Pins 2, 4, 6 and 8 of an RJ45 jack each need this spring, which meets the plug's blade. Depths are from the port face, heights from the module's middle.

The tail is soldered in a 0.9 mm hole, 8.4 deep, in a board that lies 1.0 to 2.2 up. On the board stands a plastic floor, up to 3.0, with a slot 1.05 x 0.42 for the tail. The contacts either side, 1.02 away, have their tails 4.7 deep.

The free end must rest against a roof 8.9 up, in a comb slot 0.6 wide that runs from 11.6 to 12.6 deep. A plug drives it down to 7.1 at most. Aim for about 1 N on the blade, 0.3 A and 750 matings. 1.92 million a year.

From the tail to the comb is only 3.2 mm, too short for a soft spring. So the strip bends toward the port face, folds back 2.1 deep and rises at 19.5° for 9.4 mm.

It is phosphor bronze in spring temper, 0.4 thick, gold on nickel, made in a progressive die and formed on a multi-slide. The bends have an inside radius of 0.8, twice the thickness. The spring narrows from 0.66 at the fold to 0.49, which runs free in the 0.6 comb.

Its free shape stands 0.4 above the roof, so it is preloaded before a plug arrives. Blade force is estimated at 1.2 N and is to be tested.

A paddle on the tail, 1.2 wide, bites into the 1.05 slot, pressed in by its shoulders. It is wider than the pitch, which works because the neighbours' tails stand in the other row. The tail is pointed to find its hole.

CAD program (OpenSCAD, mm):

```openscad
// Long contact.

$fn = 96;
eps = 0.001;

BOARD = [97, 31.8, 1.2];
BOARD_Z = 1;
BOARD_TOP = BOARD_Z + BOARD[2];
TAIL_END = 0.5;
CONTACT_T = 0.4;
CONTACT_R = 0.8;
CONTACT_W = 0.49;
FOLD_W = 0.66;
TAPER_L = 0.7;
TAIL_ROWS = [4.7, 8.4];
KNEE_Z = 3.05;
FOLD_Y = 3.3;
SPRING_L = 9.4;
SPRING_ANGLE = 19.5;
// the paddle bites into the plastic floor's slot, pressed by its shoulders
POINT_W = 0.3;
POINT_L = 0.3;
PADDLE_W = 1.2;
PADDLE_Z = 2.7;
SHOULDER_Z = 3;
// the tail and the spring run into the bent strip by eps
TAIL_EDGE = [
    [POINT_W / 2, TAIL_END],
    [CONTACT_W / 2, TAIL_END + POINT_L],
    [CONTACT_W / 2, BOARD_TOP],
    [PADDLE_W / 2, PADDLE_Z],
    [PADDLE_W / 2, SHOULDER_Z],
    [FOLD_W / 2, SHOULDER_Z],
    [FOLD_W / 2, KNEE_Z + eps]
];
SPRING_EDGE = [
    [FOLD_W / 2, -eps],
    [FOLD_W / 2, 0],
    [CONTACT_W / 2, TAPER_L],
    [CONTACT_W / 2, SPRING_L]
];

// The corners of a symmetric outline, from those of its right edge.
function both_edges(edge) = concat(
    edge,
    [for (i = [len(edge) - 1 : -1 : 0]) [-edge[i][0], edge[i][1]]]
);

// The point at a radius and an angle in degrees about a centre.
function polar(centre, radius, angle) =
    centre + radius * [cos(angle), sin(angle)];

// The points of an arc about a centre, from one angle to another.
function arc(centre, radius, start, end) =
    let (n = ceil($fn * abs(end - start) / 360))
    [for (i = [0 : n]) polar(centre, radius, start + (end - start) * i / n)];

tail_y = TAIL_ROWS[1];

r = CONTACT_R + CONTACT_T / 2;
outer_r = CONTACT_R + CONTACT_T;
knee = [tail_y - r, KNEE_Z];
fold = [FOLD_Y, KNEE_Z + 2 * r];
root_angle = 90 + SPRING_ANGLE;
root = polar(fold, r, root_angle);

module contact() {
    rotate([90, 0, 90])
        linear_extrude(height = FOLD_W, center = true)
            polygon(concat(
                arc(knee, outer_r, 0, 90),
                arc(fold, CONTACT_R, 270, root_angle),
                arc(fold, outer_r, root_angle, 270),
                arc(knee, CONTACT_R, 90, 0)
            ));
}

module tail() {
    translate([0, tail_y, 0])
        rotate([90, 0, 0])
            linear_extrude(height = CONTACT_T, center = true)
                polygon(both_edges(TAIL_EDGE));
}

module spring() {
    translate([0, root[0], root[1]])
        rotate([SPRING_ANGLE, 0, 0])
            linear_extrude(height = CONTACT_T, center = true)
                polygon(both_edges(SPRING_EDGE));
}

union() {
    contact();
    tail();
    spring();
}
```
